People carry a wafer pod by one of these on each side, and a robot's fork may lift under them too. Each stands on two bosses of the pod, 9 mm across and 238 mm apart, with blind holes for 4.2 mm tapping screws. Measured outward from the line through the bosses, the pod's side wall stands at 11.2 mm, and the storage opening allows 56 mm. One alone must lift the full pod, 45 N, with a factor of three. The pod is washed and dried at 60 °C, and water should not stay in the screw holes. 10,000 a year.

The wall lies outside the bosses, so the handle has to go round it: a straight bar with both ends turned in. The bar is 4 mm thick and 26.5 mm high, upright because the load is vertical. Lifted in the middle it sees 45 x 238/4 = 2,680 N·mm, about 6 MPa, or 19 MPa with the factor of three. PC yields at about 60 MPa.

There is little room for fingers behind the bar, so a ledge 3.5 mm thick reaches 21 mm outward at its foot, 122 mm long at its outer edge. A notch in that edge and a slot centre a fork. The ledge ends 37.5 mm from the boss line.

The round ends are 15 mm across. Their 9.4 mm bores sink the screw heads onto a 3.5 mm floor and take a soft plug that keeps wash water out. The piece is injection moulded, with its underside as the parting face.

The part in CadQuery (millimetres):

```python
"""Handle. The one on the pod's -x side, standing on z = 0. x and y count from the pod's centre, so the line through the bosses is at x = -113.5."""

from math import cos, radians, sin, tan
import cadquery as cq

DRAFT, FINE_DRAFT = 1, 0.6
WALL = 3.5
HANDLE_X = 130
HANDLE_H = 26.5
HANDLE_T = 4
HANDLE_BEND_Y = 114.5
HANDLE_BOSS_X, HANDLE_BOSS_Y, HANDLE_END_D = 113.5, 119, 15
HANDLE_BORE_D = 9.4
WING_REACH, WING_ROOT, WING_TIP, WING_T, WING_SLOT_X, WING_BEVEL = 21, 150, 122, 3.5, 137, (5, 1.2)
PLUG_LENGTH = 3
LARGE_CLEAR = 4.6

end, end_r = (-HANDLE_BOSS_X, HANDLE_BOSS_Y, 0), HANDLE_END_D / 2
elbow = (-HANDLE_X + HANDLE_T / 2, HANDLE_BEND_Y - 1)
knuckle_r = end_r - HANDLE_T / 2 - 0.3
knuckle = (end[0] + knuckle_r * cos(radians(125)), end[1] + knuckle_r * sin(radians(125)))

path = cq.Wire.makePolygon(
    [(knuckle[0], -knuckle[1]), (elbow[0], -elbow[1]), elbow, knuckle]
).fillet(4)
boss = cq.Workplane(
    obj=cq.Solid.makeCone(end_r, end_r - HANDLE_H * tan(radians(FINE_DRAFT)), HANDLE_H, cq.Vector(*end))
)
handle = (
    cq.Workplane(obj=path)
    .toPending()
    .offset2D(HANDLE_T / 2)
    .extrude(HANDLE_H, taper=FINE_DRAFT)
    .union(boss)
    .union(boss.mirror("XZ"))
    .faces(">Z")
    .edges()
    .fillet(0.8)
)

# Ledge for fingers or a robot's fork, with a centring notch and a slot
wing_plan = (
    cq.Sketch()
    .polygon([
        (1, WING_ROOT / 2), (0, WING_ROOT / 2), (-WING_REACH, WING_TIP / 2), (-WING_REACH, 6), (4 - WING_REACH, 2),
        (4 - WING_REACH, -2), (-WING_REACH, -6), (-WING_REACH, -WING_TIP / 2), (0, -WING_ROOT / 2), (1, -WING_ROOT / 2),
        (1, WING_ROOT / 2),
    ])
    .vertices("<X")
    .fillet(3)
)
wing = cq.Workplane("XY", origin=(-HANDLE_X, 0, 0)).placeSketch(wing_plan).extrude(WING_T, taper=DRAFT)
bevel = (
    cq.Workplane("XZ", origin=(-HANDLE_X - WING_REACH, 0, WING_T))
    .polyline([(0, 0), (0, -WING_BEVEL[1]), (WING_BEVEL[0], 0)])
    .close()
    .extrude(WING_ROOT / 2, both=True)
)
# The slot narrows downwards
slot = (
    cq.Workplane("XY")
    .placeSketch(cq.Sketch().rect(8, 5).vertices().fillet(2.4))
    .extrude(WING_T, taper=DRAFT)
    .mirror("XY")
    .translate((-WING_SLOT_X, 0, WING_T))
)
handle = handle.union(wing).cut(bevel).cut(slot)

# Plug seat, drafted bore and screw hole
bore_r = HANDLE_BORE_D / 2
bore_end_r = bore_r - (HANDLE_H - PLUG_LENGTH - WALL) * tan(radians(FINE_DRAFT))
bore = (
    cq.Workplane("XZ")
    .polyline([
        (0, 0),
        (LARGE_CLEAR / 2, 0),
        (LARGE_CLEAR / 2, WALL),
        (bore_end_r, WALL),
        (bore_r, HANDLE_H - PLUG_LENGTH),
        (bore_r, HANDLE_H),
        (0, HANDLE_H),
    ])
    .close()
    .revolve(360, (0, 0, 0), (0, 1, 0))
    .translate(end)
)
handle = handle.cut(bore).cut(bore.mirror("XZ"))

result = handle
```
